This plate is the hull-side wall of a mower's track frame. One shape should serve both tracks, 300 a year. Measure x forward from the sprocket axis and z up from the ground.

- Travel drive at x 0, z 207: pilot 229, eight M12 × 30 screws on a 256 circle, one straight forward, through its 14 mm flange, peak torque 1,800 N m.
- Three roller shafts, M16 end bolts: x 340, 627 and 914, z 118.
- Two 69.8 mm cross beams at z 236: x 200 and 680 on the right track, x 310 and 790 on the left. They carry up to 19.6 kN from the track, in the worst case all on the front one.
- Tensioner hose, 10 mm, passes with its fitting at x 505, z 290.
- Roof sheet, 4 mm: underside from x 364, z 357 to x 1,049, z 252.

The track's inner face runs 159 mm round the sprocket axis and 48 mm above the ground. Mud and stones get in.

The plate joins drive, rollers and beams, so I make it one flat piece of 20 mm S355. It is laser cut, with its bolt holes drilled in a jig. The thickness comes from the drive screws: an M12 × 30 passes the 14 mm flange and keeps 16 mm of thread. It also gives each beam a 20 mm deep seat to be welded in.

All four beam holes, 70.1 mm, are cut in every plate. Two stay open on each track, but one part then serves both.

The rear end is rounded with a 147 mm radius almost about the sprocket axis, and stays 11 mm inside the track at the back and about 8 mm at the top, where the sloping upper edge lifts the arc. The lower edge runs at z 59, 11 mm above the track's inner face. The upper edge falls from z 364 to z 258 and stands just above the roof sheet, which leaves a corner for the weld. The roller holes are 17.5 mm for M16, and the drive's pilot hole is 230 mm.

The model, in FreeCAD:

```python
"""Inner frame plate."""

import math
import FreeCAD as App
import Part
from FreeCAD import Vector

CLEAR = {3: 3.2, 4: 4.5, 6: 6.6, 8: 9, 10: 11, 12: 13.5, 16: 17.5}  # clearance holes
FIT_UP = 0.3  # a cut hole is so much larger than what is welded into it
CARCASS = 26
TREAD = 22
TRACK_BASE = CARCASS + TREAD
SPROCKET_R = 159
SPROCKET = (0, TRACK_BASE + SPROCKET_R)
ROLLER_R = 70
ROLLERS = [(x, TRACK_BASE + ROLLER_R) for x in (340, 627, 914)]
INNER_T = 20
ROOF_REAR = (360, 330)
TENSION_HOSE_HOLE = (505, 290)
DRIVE_PILOT = 230
DRIVE_BOLTS = (8, 256)
BEAM_Z, BEAM_X = 236, {-1: (200, 680), 1: (310, 790)}  # staggered, so each beam runs right across the hull
BEAM_TUBE = 70
BEAM_D = BEAM_TUBE - 0.2


def polar(r, angle, at=(0, 0)):
    return at[0] + r * math.cos(math.radians(angle)), at[1] + r * math.sin(math.radians(angle))


def bolt_circle(count, diameter, start=0, at=(0, 0)):
    return [polar(diameter / 2, start + 360 * k / count, at) for k in range(count)]


def each(points, size):
    """Gives each point a hole diameter, or each corner a radius."""
    return [(p[0], p[1], size) for p in points]


def wire(corners, y):
    """Closed outline through corners (x, z, radius) at the given y."""
    spots = [Vector(c[0], y, c[1]) for c in corners]
    arcs = []
    for k, p in enumerate(spots):
        r = corners[k][2]
        a = (spots[k - 1] - p).normalize()
        b = (spots[(k + 1) % len(spots)] - p).normalize()
        half = math.acos(a.dot(b)) / 2
        back = r / math.tan(half)
        crown = p + (a + b).normalize() * (r / math.sin(half) - r)
        arcs.append((p + a * back, crown, p + b * back))
    edges = []
    for k, (start, crown, end) in enumerate(arcs):
        following = arcs[(k + 1) % len(arcs)][0]
        edges.append(Part.Arc(start, crown, end).toShape())
        edges.append(Part.LineSegment(end, following).toShape())
    return Part.Wire(edges)


x, z = SPROCKET
rim = [(x - 148, z - 148, 147), (975, z - 148, 40), (1035, 120, 60), (1045, 258, 10), (ROOF_REAR[0], 364, 30), (x - 148, z + 148, 147)]
beams = [(b, BEAM_Z, BEAM_D + FIT_UP) for pair in BEAM_X.values() for b in pair]
holes = [(x, z, DRIVE_PILOT), *each(bolt_circle(*DRIVE_BOLTS, at=SPROCKET), 12), *each(ROLLERS, CLEAR[16]), *beams, (*TENSION_HOSE_HOLE, 36)]

plate = Part.Face(wire(rim, -INNER_T / 2)).extrude(Vector(0, INNER_T, 0))
plate = plate.cut([Part.makeCylinder(d / 2, INNER_T, Vector(hx, -INNER_T / 2, hz), Vector(0, 1, 0)) for hx, hz, d in holes])

result = plate
Part.show(result)
```
